- The moving plate of a spring-applied brake: springs press it on a friction disc, and a ring magnet pulls it back 0.2 mm.
- Datum: shaft axis and the magnet's pole face.
- Poles: rings of 60 to 72 mm and 91 to 117 mm diameter.
- Springs: eight, 60 N each, 6.5 mm across, on radius 50 mm, at 27.5° and every 45°.
- Fixed posts: four, 8 mm diameter, on radius 50 mm, at 50° and every 90°. They stop the plate turning; play at most 0.2 mm.
- Friction disc: 90 mm outside; with the brake on, its near face is 4 mm from the pole face. The plate takes half the torque, up to 7.2 N m.
- Two leads of 1.5 mm pass along the shaft at radius 56.6 mm, at 5°.
- Surrounding bore: 117 mm. Dry, dusty. 5,000 a year.

This plate must carry flux and lie flat on two faces, so it is blanked from mild steel and ground on both sides.

The ring is 113 mm outside and 60 mm inside. It covers the whole inner pole and most of the outer one, and rubs the disc from 60 to 90 mm. At 3.8 mm thick, its section at 72 mm diameter is 860 mm², against 1,240 mm² of inner pole. The plate therefore works at about 1.4 times the pole's flux density, so I would not go thinner.

Four notches, 8.15 mm wide and open at the rim, slide on the posts with 0.15 mm of play. The load is small: 7.2 / 0.05 = 144 N, shared by the posts. A round cut at the rim, 5 mm in radius, lets the leads past. The springs press on plain metal between the notches.

CAD program (CadQuery, mm):

```python
"""Brake armature. z = 0 is its face toward the magnet, 0.2 mm from the pole face with the brake on."""

import cadquery as cq

BRAKE_OD = 117
BRAKE_ID = 60
LEAD_SLOT_ANGLE = 5
LEAD_SLOT_W = 5
GUIDE_R = 50
GUIDE_ANGLE = 50
SPACER_D, SPACER_PLAY = 8, 0.15
BRAKE_PLATE_D, BRAKE_PLATE_T = 113, 3.8  # outside diameter, thickness


notch = SPACER_D + SPACER_PLAY
armature = (
    cq.Workplane("XY")
    .circle(BRAKE_PLATE_D / 2)
    .circle(BRAKE_ID / 2)
    .extrude(BRAKE_PLATE_T)
    .polarArray(BRAKE_OD / 2, LEAD_SLOT_ANGLE, 360, 1)  # the coil's leads pass here
    .circle(LEAD_SLOT_W)
    .cutThruAll()
    .polarArray(GUIDE_R + notch / 2 - SPACER_PLAY, GUIDE_ANGLE, 360, 4)  # the fixed posts take its torque
    .slot2D(2 * notch, notch)
    .cutThruAll()
)

result = armature
```
